A wall-mounted electrical box needs its top closed; supply conduit enters there. 3,000 a year.

Datum: the box's rear left top corner, with its top plane 419 mm above the box's underside.
- The side walls' outer faces are 224 apart; the walls are 1.5 mm steel and end 3 below the top plane.
- The back wall's outer face is at depth 0, and its top edge is 1.5 below the top plane.
- The front edge meets the door's sponge gasket at depth 122.
- The door's skirt covers the front 10.5 of the box. Its inner face is 2.9 outside each side wall.
- 1 inch conduit needs a 35 hole, centred across the width and 41 from the back.
- Rain must not run into the side seams.
- It is welded in place, and the box is coated afterwards.

The wall is a shallow lid in 1.5 mm DC01, the same sheet as the walls, so the welds join equal thicknesses. Two flanges turn down over the outside of the side walls. Water running off the top then falls past the seam; flanges inside the walls would leave it open upward.

Outside there is only 2.9 mm before the door's skirt. A 1.5 mm flange leaves 1.4 mm; 3 mm plate would foul. Each flange is 18 mm deep, of which 15 is flat, enough for a row of spot welds. The back edge sits on the back wall and the front edge stays plain for the gasket.

With two straight bends and one round hole, laser and brake do the job at this volume without a dedicated tool. The inside bend radius equals the sheet thickness.

CAD program (CadQuery, mm):

```python
"""Top wall. x = 0 is the left wall's outer face, y = 0 the back wall's, and the front lies toward -y.
z = 0 is the sheet's underside, 1.5 below the box's top plane."""

import cadquery as cq

WIDTH = 224
DEPTH = 122
SHEET = 1.5
LAP = 18
CORNER = 2 * SHEET  # outside radius of the bends
CONDUIT, CONDUIT_D = (WIDTH / 2, -41), 35  # for 1 inch trade-size conduit

left, right = SHEET, WIDTH - SHEET
bend = SHEET - CORNER  # height where the bends meet the flanges
bottom = SHEET - LAP

wall = (
    cq.Workplane("XZ")
    .moveTo(left - CORNER, bottom)
    .lineTo(left - CORNER, bend)
    .tangentArcPoint((left, SHEET), relative=False)
    .lineTo(right, SHEET)
    .tangentArcPoint((right + CORNER, bend), relative=False)
    .lineTo(right + CORNER, bottom)
    .lineTo(WIDTH, bottom)
    .lineTo(WIDTH, bend)
    .tangentArcPoint((right, 0), relative=False)
    .lineTo(left, 0)
    .tangentArcPoint((0, bend), relative=False)
    .lineTo(0, bottom)
    .close()
    .extrude(DEPTH)
)

conduit = cq.Workplane("XY").moveTo(*CONDUIT).circle(CONDUIT_D / 2).extrude(10, both=True)

result = wall.cut(conduit)
```
